Please design the piece that anchors a 16C collet by its tail. It sits in a plate bored 90 mm, against a ledge that narrows to 70 mm. The ledge is the datum, and the room behind it ends at −10.5.

The collet's thread is 47.5 × 1.75 mm and starts at −7.5. It pulls forward with up to 11.5 kN; released from a dry taper, it pushes back with about 3 kN. Ahead of the ledge a sliding sleeve comes back to +0.5; its end is recessed 61 mm across and 3 mm deep.

A spring-loaded key crosses on a radius at −5: 4.65 mm thick with its tip at radius 22.5, and 6.4 mm thick from radius 29 outward. It must slide freely and line up with the hole in the plate. The plate has four M4 threads on 80 mm, at 45° to the key, and a 4 mm dowel on the same circle opposite it, which stands out 5 mm. The chuck turns at 3,500 rpm, and we build 400 a year.

The collet pulls this ring against the ledge, so the screws carry only the 3 kN of a dry release. That is 0.75 kN each, and an M4 of class 8.8 bears about 5 kN, so M4 is enough. I turn it from 42CrMo4 tube, cut the collet's thread, and grind the outside to 89.98 mm to centre it in the plate.

The disc is 10 mm thick and fits the room behind the ledge. A 59 mm boss runs 3 mm further forward, into the sleeve's recess, and brings the engaged thread to about 9 mm between the chamfers. At half the thread's cylinder that is about 670 mm², so 11.5 kN gives 17 MPa.

The key's hole is drilled from the rim in two steps: 6.6 mm down to radius 28.5, then 4.8 mm into the thread. The key's shoulder at radius 29 stays clear of the step. The dowel hole opposite is slightly oversize, so the dowel lines up the key's hole while the ground outside does the centring. The screw heads are sunk 4.5 mm.

CAD program (FreeCAD, mm):

```python
"""Collet seat.

The rear face is at z = 0, the face on the ledge at z = 10, and the key lies along +X.
Names that start with X_ are stations from the plate's rear face, which is 15.5 behind the ledge.
"""

import math

import FreeCAD as App
import Part
from FreeCAD import Vector

BREAK = 0.3  # rear edge of the thread, and the mouth of the dowel hole
EDGE = 0.5  # edges and lead-ins of fits
RIM_EDGE = 0.8  # front rim
DRILL_POINT = 118
DOWEL_SLIP = 0.1
TAIL_THREAD_D = 47.5
KEYWAY_W = 4.8
KEYWAY_R = 22.4
LOCK_ANGLE, X_LOCK = 105, 10.5
INSERT_BORE_D, INSERT_HOLE_D, INSERT_STEP_R = 6.6, KEYWAY_W, 28.5  # in the seat
SEAT_BORE_D, X_SEAT, X_SEAT_FACE = 90, 5.5, 15.5
SEAT_D = SEAT_BORE_D - 0.02
SEAT_BOSS_D, X_SEAT_BOSS = 59, 18.5
SEAT_SCREWS = 4
SEAT_SCREW_CIRCLE = 80
SEAT_SCREW_ANGLE = LOCK_ANGLE - 45
SEAT_DOWEL_D = 4
SEAT_DOWEL_DEPTH = 5.5
SEAT_DOWEL_ANGLE = LOCK_ANGLE + 180
CLEARANCE = {4: 4.5, 6: 6.6}
COUNTERBORE = {4: (7.6, 4.5), 6: (11, 7)}


def point_length(d):
    """Length of a twist drill's point."""
    return d / 2 / math.tan(math.radians(DRILL_POINT / 2))


def half_section(origin, *corners):
    """Points in the XZ plane from corners (diameter, station, chamfer), which run forward along the outside and back through the bore."""
    places = [Vector(corner[0] / 2, 0, corner[1] - origin) for corner in corners]
    points = []
    for before, here, after, corner in zip(places[-1:] + places, places, places[1:] + places[:1], corners):
        if len(corner) > 2:
            points += [here + (other - here).normalize() * corner[2] for other in (before, after)]
        else:
            points.append(here)
    return points


SEAT_SECTION = half_section(
    X_SEAT,
    (SEAT_D, X_SEAT, EDGE), (SEAT_D, X_SEAT_FACE, RIM_EDGE), (SEAT_BOSS_D, X_SEAT_FACE), (SEAT_BOSS_D, X_SEAT_BOSS, EDGE),
    (TAIL_THREAD_D, X_SEAT_BOSS, EDGE), (TAIL_THREAD_D, X_SEAT, BREAK))


def outline(points):
    """A half section, to be revolved about Z."""
    return Part.Face(Part.makePolygon(points + points[:1]))


def bore_tool(*steps, edge=0.0, flat=False):
    """The room of a stepped hole that goes down from z = 0. Steps are (diameter, depth); each ends in a drill's point unless flat."""
    pieces = []
    for d, depth in steps:
        pieces.append(Part.makeCylinder(d / 2, depth, Vector(0, 0, -depth)))
        if not flat:
            point = point_length(d)
            pieces.append(Part.makeCone(0, d / 2, point, Vector(0, 0, -depth - point)))
    if edge:
        pieces.append(Part.makeCone(steps[0][0] / 2, steps[0][0] / 2 + edge, edge, Vector(0, 0, -edge)))
    return pieces[0].multiFuse(pieces[1:]).removeSplitter()


def screw_sink(thread, depth):
    """Counterbore and clearance hole for a cap screw."""
    return bore_tool(COUNTERBORE[thread], (CLEARANCE[thread], depth), flat=True)


def around(place, count, angle):
    """Copies of a place, turned about Z."""
    return [App.Placement(Vector(), App.Rotation(Vector(0, 0, 1), angle + 360 * k / count)) * place for k in range(count)]


def on_circle(circle_d, count, angle, z, rear=False):
    """Places on a pitch circle in a face at z, with their Z out of that face."""
    flip = App.Rotation(Vector(1, 0, 0), 180 if rear else 0)
    return around(App.Placement(Vector(circle_d / 2, 0, z), flip), count, angle)


def on_rim(radius, count, angle, z):
    """Places round a cylinder at z, with their Z pointing outward."""
    return around(App.Placement(Vector(radius, 0, z), App.Rotation(Vector(0, 1, 0), 90)), count, angle)


def drill(shape, tool, places):
    """The shape with the tool's room cut out at each place."""
    for place in places:
        shape = shape.cut(tool.transformed(place.toMatrix()))
    return shape


mouth = SEAT_D / 2 + 1  # the radial hole starts clear of the rim
seat = outline(SEAT_SECTION).revolve(Vector(0, 0, 0), Vector(0, 0, 1), 360)
seat = drill(
    seat, screw_sink(4, X_SEAT_FACE - X_SEAT),
    on_circle(SEAT_SCREW_CIRCLE, SEAT_SCREWS, SEAT_SCREW_ANGLE - LOCK_ANGLE, 0, rear=True))
seat = drill(
    seat, bore_tool((SEAT_DOWEL_D + DOWEL_SLIP, SEAT_DOWEL_DEPTH), edge=BREAK),
    on_circle(SEAT_SCREW_CIRCLE, 1, SEAT_DOWEL_ANGLE - LOCK_ANGLE, X_SEAT_FACE - X_SEAT))
seat = drill(
    seat, bore_tool((INSERT_BORE_D, mouth - INSERT_STEP_R), (INSERT_HOLE_D, mouth - KEYWAY_R)),
    on_rim(mouth, 1, 0, X_LOCK - X_SEAT))

result = seat.removeSplitter()
Part.show(result)
```
